We need a cover for a small slide-in battery tray. Heights are from the tray's top edge, x from its nose; mm.

- Tray: 19.4 wide outside, 17.9 inside, open to x 66.35; inner floor at z −8.55.
- Catches: side-wall windows 3.3 wide at x 3.0, 50.2 and 58.0 on both sides, upper edges at z −6.65.
- Pouch cell: x 7.7 to 45.7, 17 wide, top at z −1.55, may be 0.3 thicker. It must be kept down but never pressed hard; 7.6 g at 20 g gives 1.5 N.
- Socket: 6.4 wide, x 0.75 to 4.75, top at z −0.4.
- The tray's release tongue, 6.1 wide, hinges at x 59.4 with its top level with the floor. Stop it at 5° of lift.
- The pack slides under fixed guides at z +0.9.
- Closed once, by hand, without heat near the cell. 200,000 a year.

Heat is ruled out beside a lithium pouch, so the lid snaps shut. It is moulded in PP as a 0.7 mm plate, which leaves 0.2 mm under the guides; its upper edges are chamfered to slide in. A 0.6 mm lip locates it inside the tray.

Six hooks, 3 mm wide and 0.75 mm thick at the root, reach down to the windows. Each bends about 0.37 mm over 6.7 mm, so the strain is 1.5 × 0.75 × 0.37 / 6.7² = 0.9%. Notches in the plate's edges let the mould form the barbs' upper faces without slides.

Two lengthwise ribs stiffen the plate and end 0.35 mm above the pouch, so one that is 0.3 mm thicker still fits without pressure. The lip is left out round the socket.

A cross wall at x = 54.9 mm stands on the tray's floor. Its notch leaves 0.43 mm over the tongue, which meets it at 5° of lift.

The model, in build123d:

```python
"""Battery lid. In the solid, z = 0 is the tray's top edge and x = 0 lies 23.2 mm behind its nose; PACK_Z, HOOK_Z and the other heights ending in _Z count from 23.6 mm below that edge."""

import math
from functools import cache
from build123d import *

ROTOR_X = 22.2
CORNER_R = 22
HALF_L = ROTOR_X + CORNER_R
DRAFT = 0.6
PACK_W = 19.4
PACK_TOP_Z = 24.3
HEEL_X = 31.1
HEEL_NARROW_W = 11.6
LATCH_W = 6.1
LATCH_GAP = 0.4
LATCH_ROOT_X = 36.4
PACK_X = -23.2
PACK_Z = 14.3
PACK_T = 0.75
LID_T, LID_LIP, LID_CHAMFER = 0.7, 0.6, 0.4
HOOK_XS = (-20.2, 27, 34.8)
HOOK_W = 3
HOOK_T = 0.7
HOOK_BARB = 0.45
HOOK_Z = 16.9
LATCH_TILT = 5
CELL_L = 38
CELL_H = 7
CELL_PLAY = 0.35
LID_RIB_Y = 4
GUARD_T = 1.4
POLE_ROOM = 1.55
SOCKET_L = 4
SOCKET_W = 6.4
SIDES = (-1, 1)
ON_BASE = (Align.CENTER, Align.CENTER, Align.MIN)


def tan(degrees):
    return math.tan(math.radians(degrees))


def both_sides(x, y):
    return [(x, side * y) for side in SIDES]


LID_Z = PACK_TOP_Z - LID_T


def drafted(sketch, root_z, tip_z, angle=DRAFT):
    """The sketch as a prism that narrows by the draft from its root to its tip, upward or downward."""
    with BuildPart() as prism:
        for face in sketch.faces():
            extrude(face if face.normal_at().Z > 0 else -face, amount=abs(tip_z - root_z), taper=angle)
        if tip_z < root_z:
            mirror(about=Plane.XY, mode=Mode.REPLACE)
    return prism.part.moved(Pos(0, 0, root_z))


def patches(length, width, places, angle=0):
    with BuildSketch() as sketch:
        with Locations(*places):
            Rectangle(length, width, rotation=angle)
    return sketch.sketch


def pack_plan(inset=0, tail_x=HALF_L + 1):
    with BuildSketch() as sketch:
        with Locations((PACK_X + inset, 0)):
            Rectangle(tail_x - PACK_X - inset, PACK_W - 2 * inset, align=(Align.MIN, Align.CENTER))
        fillet(sketch.vertices().group_by(Axis.X)[0], max(1.2 - inset, 0.3))
    return sketch.sketch


LID_END_X = HALF_L - 0.2 - PACK_T - 0.1
SOCKET_X = PACK_X + PACK_T
GUARD_X = SOCKET_X + SOCKET_L + GUARD_T / 2
CELL_X = GUARD_X + GUARD_T / 2 + POLE_ROOM + CELL_L / 2
FLOOR_Z = PACK_Z + PACK_T
HOOK_Y = PACK_W / 2 - PACK_T - 0.15
LATCH_AXIS_X = LATCH_ROOT_X - LATCH_GAP / 2


def hook_places(y):
    return [place for x in HOOK_XS for place in both_sides(x, y)]


def hook_notches():
    """Notches in the lid's edges, through which the mould forms the tops of its barbs."""
    return drafted(patches(HOOK_W + 0.3, 2, hook_places(HOOK_Y + 0.92)), LID_T + 0.1, HOOK_Z - LID_Z)


@cache
def make_battery_lid():
    """Located by its lip; six hooks reach down inside the tray and snap into its walls"""
    floor_z, catch_z, wall_x = FLOOR_Z - LID_Z, HOOK_Z - LID_Z, HEEL_X + 0.6
    with BuildPart() as hooks:
        with BuildSketch(Plane.YZ):
            tip_z, barb_y = floor_z + 0.2, HOOK_Y + HOOK_BARB
            Polygon((HOOK_Y - HOOK_T - 0.12, 0), (HOOK_Y - HOOK_T + 0.05, tip_z), (HOOK_Y - 0.1, tip_z), (barb_y, catch_z - 0.4), (barb_y, catch_z), (HOOK_Y, catch_z), (HOOK_Y, 0), align=None)
            mirror(about=Plane.YZ)
        extrude(amount=HALF_L, both=True)
        add(drafted(patches(HOOK_W, 2 * PACK_W, [(x, 0) for x in HOOK_XS]), 0, floor_z), mode=Mode.INTERSECT)
    with BuildPart() as lid:
        extrude(pack_plan(0, LID_END_X - 0.05), amount=LID_T, dir=(0, 0, 1))
        chamfer(lid.faces().sort_by(Axis.Z)[-1].edges().filter_by(lambda e: e.center().X < LID_END_X - 1), LID_CHAMFER)
        with BuildSketch():
            add(pack_plan(PACK_T + 0.05, LID_END_X - 0.1))
            add(pack_plan(PACK_T + LID_T + 0.05, LID_END_X - 0.1 - LID_T), mode=Mode.SUBTRACT)
            with Locations((SOCKET_X, 0)):
                Rectangle(SOCKET_L, SOCKET_W + 0.4, mode=Mode.SUBTRACT)
        extrude(amount=-LID_LIP)
        add(hooks.part)
        add(hook_notches(), mode=Mode.SUBTRACT)
        # Two ribs stiffen the lid and keep the cell down
        add(drafted(patches(CELL_L - 3, LID_T + 0.05, both_sides(CELL_X, LID_RIB_Y)), 0, floor_z + CELL_H + CELL_PLAY))
        # A cross wall stands on the tray's floor; its notch stops the latch before it is overbent
        add(drafted(patches(PACK_T + 0.15, HEEL_NARROW_W + 0.4, [(wall_x, 0)]), 0, floor_z))
        with Locations((wall_x, 0, floor_z)):
            Box(2 * PACK_T, LATCH_W + 3 * LATCH_GAP, (LATCH_AXIS_X - wall_x + PACK_T / 2) * tan(LATCH_TILT), align=ON_BASE, mode=Mode.SUBTRACT)
    return lid.part


result = make_battery_lid()
```
